This is the left rear cover of a bicycle drive, 300 a year, that swings 30° nose down under a fixed head and must keep spray from the works. From the pivot and the centre plane: the head's underside is 7.6 mm up and reaches 32.3 mm left; a plate's outer face is 33 mm left and its lower edge 66 down, with M3 threads 26 mm ahead and 58 down, 27 ahead and 24 down, 12 behind and 17 down; the pivot pin's hexagon, 12 mm across flats and 4 mm high, lies on that face and must not turn; a front cover meets it 62 mm ahead, with M3 screws 11.5 mm left and 2 up, 35.5 left and 28.7 down, 35.4 left and 61.8 down; the tire runs between plates 56 mm apart; and a hand lever is pinched inward above the shoulder, 40 to 57 mm ahead and from 4 mm up.

The cover carries no drive load, so a 2.5 mm nylon wall is enough. With its inner posts, webs and undercuts it would need a mould with slides, which 300 a year won't pay for, so it is printed in powder.

Behind the pivot the roof slopes down by 30° and stays 7 mm from the pivot's axis. At full swing it therefore lies parallel to the head, 0.6 mm below it. The shoulder is rounded to a radius of up to 33 mm, to make room under the pinched lever.

Three posts stand on the plate, with the screws' heads sunk into them. Three lugs at the front edge have 4 mm holes for threaded inserts. A blister covers the pivot pin, and its hexagonal pocket, 12.6 mm across flats, keeps the pin from turning.

The cover is open below for the tire and above for the mechanism. A bulkhead beside the plate and a sill under its edge, each 0.3 mm clear, close the way for spray.

The part in CadQuery (millimetres):

```python
"""Left shell.

x runs to the right from the centre plane, y to the rear from the drive's front face, z up from its underside.
The pivot's axis lies at y = 89, z = 71.
"""

import math
import cadquery as cq

SIDES = (-1, 1)


def polar(centre, radius, angle):
    """The point at that radius and angle from a centre, in the centre's plane."""
    return centre[0] + radius * math.cos(math.radians(angle)), centre[1] + radius * math.sin(math.radians(angle))


PIVOT = (89, 71)  # pressure pivot
SWING = 30
CASE_W, CASE_H, CASE_DEPTH, WALL = 86, 78, 131, 2.5
SHOULDER_R = 17
CHIN_R = 12
SEAM_Y, BLEND_Y, TAIL_R = 27, 33, 16
SHOULDERS = [(SEAM_Y, SHOULDER_R), (BLEND_Y, 33), (41, 33), (46, 28), (CASE_DEPTH + 5, 28)]  # y and radius: they drop under the pinched paddles
HEAD_SEAT_D = 6.1
CLEAR_M3 = 3.4
INSERT_D = 4
TOP_SCREWS = [(s * 11.5, 73) for s in SIDES]  # (x, z)
MID_SCREWS = [(-35.5, 42.3), (35.5, 37.5)]
LOW_SCREWS = [(s * 35.4, 9.2) for s in SIDES]
TOP_LUG_R = 4
MID_LUG_R = 4.9
LOW_LUG_R = 5.8
TIRE_GAP, FLOOR_END_Y = 56.6, 39  # opening for tire and roller; the floor clears the tire by 4 at full swing
BULKHEAD_Y, SILL_T, SHELL_PLAY = (88.3, 89.7), 1.7, 0.3  # they close the channels beside the plates against spray
SHELL_SCREWS = [(63, 13), (62, 47), (101, 54)]  # side shells to the plates
SHELL_SEAT_X = 36
PLATE_X, PLATE_T = 28, 5  # inner faces of the side plates
PLATE_OUT, PLATE_CORNER = PLATE_X + PLATE_T, (48, 5)  # their outer faces, and their lower front corner
LOBE_R = CASE_H - PIVOT[1]
PIN_HEAD = (12, 4)
BRACKET_Y = (74, 114)
BRACKET_Z = 62
HOOD_R = 13


def across(x):
    """The side plane at x, with (y, z) as its coordinates."""
    return cq.Workplane("YZ", origin=(x, 0, 0))


def facing(y):
    """The front plane at y, with (x, z) as its coordinates; its normal points forward."""
    return cq.Workplane("XZ", origin=(0, y, 0))


def level(z):
    return cq.Workplane("XY", origin=(0, 0, z))


def rods(plane, places, d, length):
    """Round bars or bores of diameter d, drawn out from a plane."""
    return plane.pushPoints(places).circle(d / 2).extrude(length)


def block(xs, ys, zs):
    size = [abs(b - a) for a, b in (xs, ys, zs)]
    return cq.Workplane("XY").box(*size, centered=False).translate((min(xs), min(ys), min(zs)))


def both_halves(right):
    return [*right, *[(-x, y) for x, y in reversed(right)]]


def roof_z(y, below=0):
    """Behind the pivot the roof falls by the angle of the swing, so that it passes under the head."""
    return PIVOT[1] + (LOBE_R - below - (y - PIVOT[0]) * math.sin(math.radians(SWING))) / math.cos(math.radians(SWING))


def rear_body(inset=0):
    half, top, back = CASE_W / 2 - inset, CASE_H - inset, CASE_DEPTH - inset
    ridge = PIVOT[0] + (LOBE_R - inset) * math.tan(math.radians(SWING / 2))
    sections = []
    for y, radius in SHOULDERS:
        r = radius - inset
        sections.append(
            facing(y)
            .moveTo(-half, -5)
            .lineTo(half, -5)
            .lineTo(half, top - r)
            .tangentArcPoint((half - r, top), relative=False)
            .lineTo(r - half, top)
            .tangentArcPoint((-half, top - r), relative=False)
            .close()
            .val()
        )
    shoulders = cq.Workplane(obj=cq.Solid.makeLoft(sections, True))
    rise = 20  # the roof's slope runs on past the top, which the shoulders then cut
    return (
        cq.Workplane("YZ")
        .polyline([(0, inset), (back, inset), (back, roof_z(back, inset)), (ridge - rise, roof_z(ridge - rise, inset)),
                   (0, roof_z(ridge - rise, inset))])
        .close()
        .extrude(half, both=True)
        .edges("|X and >Y")
        .fillet(TAIL_R - inset)
        .edges()
        .filter(lambda e: abs(e.Center().x) > half - 0.01 and e.Center().y > 1 and e.Center().z < top)
        .fillet(CHIN_R - inset)
        .intersect(shoulders)
    )


s = -1

places = [[p for p in group if s * p[0] > 0] for group in (TOP_SCREWS, MID_SCREWS, LOW_SCREWS)]
half, open_x = CASE_W / 2, PLATE_OUT + 0.4

(x, z), = places[1]
edge, under = PLATE_CORNER[0] - SHELL_PLAY, PLATE_CORNER[1] - SHELL_PLAY  # the sill runs along the tire's opening and under the plate
sill = [(FLOOR_END_Y - 1, 0), (BULKHEAD_Y[1], 0), (BULKHEAD_Y[1], under), (edge + 1.8, under), (edge, under + 1.8), (edge, under + 3), (FLOOR_END_Y - 1, WALL + 1)]
posts = (  # they seat on the side plate
    rods(across(s * PLATE_OUT), SHELL_SCREWS, 9, s * (half - PLATE_OUT))
    .union(rods(facing(BLEND_Y), places[0], 2 * TOP_LUG_R, BLEND_Y - SEAM_Y))
    .union(block((x, s * half), (SEAM_Y, BLEND_Y), (z - MID_LUG_R + 1, z + MID_LUG_R - 1)))  # web of the middle lug
    .union(block((s * (PLATE_OUT + SHELL_PLAY), s * half), BULKHEAD_Y, (0, PIVOT[1])))
    .union(across(s * TIRE_GAP / 2).polyline(sill).close().extrude(s * SILL_T))
    .union(block((s * TIRE_GAP / 2, s * half), BULKHEAD_Y, (0, under)))
    .intersect(rear_body(WALL / 2))
)

# covers the end of the pivot pin
blister = rods(across(s * open_x), [PIVOT], 19, s * (half - 0.2 - open_x)).faces("<X").edges().fillet(2)

shell = (
    rear_body()
    .cut(rear_body(WALL))
    .intersect(block((s * (half + 1), 0), (0, CASE_DEPTH + 1), (-1, CASE_H + 1)))
    .union(posts)
    .union(blister)
)
for group, radius in zip(places[1:], (MID_LUG_R, LOW_LUG_R)):
    shell = shell.union(rods(facing(BLEND_Y), group, 2 * radius, BLEND_Y - SEAM_Y))
shell = shell.cut(rods(facing(BLEND_Y), sum(places, []), INSERT_D, BLEND_Y - SEAM_Y))

corner_r = (PIN_HEAD[0] / 2 + 0.3) / math.cos(math.radians(30))
pin_head = (  # keeps the pin from turning in the plates
    across(s * PLATE_X)
    .polyline([polar(PIVOT, corner_r, 60 * i) for i in range(6)])
    .close()
    .extrude(s * (half - 2.2 - PLATE_X))
)
shell = (
    shell.cut(pin_head)
    .cut(rods(across(s * PLATE_OUT), SHELL_SCREWS, CLEAR_M3, s * 12))
    .cut(rods(across(s * SHELL_SEAT_X), SHELL_SCREWS, HEAD_SEAT_D, s * 16))
)

# Openings for the tire below and behind, and for worm housing, sector and bracket above
top = [(5, BLEND_Y + 0.4), (10.5, 37.5), (HOOD_R + 1, 43), (HOOD_R + 1, BRACKET_Y[0] - 4), (open_x, BRACKET_Y[0] - 1), (open_x, 112), (TIRE_GAP / 2, 118), (TIRE_GAP / 2, CASE_DEPTH)]
shell = (
    shell.cut(block((-TIRE_GAP / 2, TIRE_GAP / 2), (FLOOR_END_Y, CASE_DEPTH + 1), (-1, BRACKET_Z)))
    .cut(level(BRACKET_Z - 3).polyline(both_halves(top)).close().extrude(25))
)

result = shell
```
